- Upright in the welded frame of a floor grinding robot. Four stand round the dust bin's bay and carry the roof frame, cabinets and bin lift.
- Datum: top of the deck, on which it stands. The roof's cross tube rests on it at 1,231 mm.
- On one face, cabinets hang by M6 screws: one cabinet at 663 and 1,193 mm, another at 663 and 1,013 mm. Their screws can only be driven from the post's opposite side.
- On the opposite face, 40 mm away (at one of the four posts, on the first face), M6 screws hold bay walls or the bin lift at 43, 245 and 566 mm, and panel strips at 759 and 979 mm. Nobody can reach behind these.
- Load: the bin lift presses down with 2.7 kN, 342 mm in front of the posts' centre line, shared by two posts.
- Indoors, concrete dust. 600 a year, one pattern for all four places.

The two mounting faces are 40 mm apart, so a 40 × 40 × 3 square tube in S235 fits between them and welds squarely to deck and cross tube. It is sawn to 1,231 mm and drilled in a jig.

At the cabinet heights the near wall has 6.6 mm holes and the far wall 12 mm. The 10 mm screw head passes through the far wall and bears inside the near one. At the other five heights, 9 mm holes take flush M6 rivet nuts, since a nut cannot be held from behind. They go through both walls, because one post takes these screws on its other side. Each place uses only some of the holes, which costs little drilling and saves two variants, as the two posts behind the bin lift are alike anyway.

Taking the whole lift moment at one section, 2,700 × 342 / 2 = 462 N m. With the 9 mm holes deducted the section modulus is about 3.7 cm³, giving 125 MPa against a yield of 235. Powder coat follows welding.

The part in CadQuery (millimetres):

```python
"""High post, drawn lying along x: its foot on the deck is at x = 0, and the cabinets' face looks toward -y.

Heights named _Z are from the floor; the deck's top is at DECK_Z.
"""

import cadquery as cq

ROOF_Z = 1600
T = 2  # skins and cabinets; the inner bend radius is one thickness
NUT_HOLE = {4: 6, 5: 7, 6: 9, 8: 11}
BAY_PANEL_Z = 1196
BAY_TABS = (-110, 110)
DECK_Z = 327
POST = 40
POST_WALL = 3
HIGH_RAIL_Z = ROOF_Z - T - POST / 2
MOUNT_Z = {"Drive": (700, 1340), "Control": (990, 1520), "Mains": (990, 1340)}
WALL_SCREWS_Z = (370, 572, 893)


def box_tube(w, h, wall, length):
    """Hollow section along x, w across y."""
    outer = cq.Workplane("YZ").rect(w, h).extrude(length).edges("|X").fillet(2 * wall)
    inner = cq.Workplane("YZ").rect(w - 2 * wall, h - 2 * wall).extrude(length).edges("|X").fillet(wall)
    return outer.cut(inner)


ACROSS = "XZ"  # sketches in x and z; its depth runs toward -y


def post(rail_z, kind):
    """A cabinet's screws bear on the near wall; their heads pass the far one."""
    places = [(z - DECK_Z, 0) for z in sorted({*MOUNT_Z[kind], *MOUNT_Z["Mains"]})]
    screws = cq.Workplane(ACROSS).pushPoints(places).circle(6.6 / 2).extrude(POST)
    heads = cq.Workplane(ACROSS).pushPoints(places).circle(12 / 2).extrude(-POST)
    return box_tube(POST, POST, POST_WALL, rail_z - POST / 2 - DECK_Z).cut(screws).cut(heads)


nut_places = [(z - DECK_Z, 0) for z in (*WALL_SCREWS_Z, *[BAY_PANEL_Z + v for v in BAY_TABS])]
nut_holes = cq.Workplane(ACROSS).pushPoints(nut_places).circle(NUT_HOLE[6] / 2).extrude(POST, both=True)

result = post(HIGH_RAIL_Z, "Control").cut(nut_holes)
```
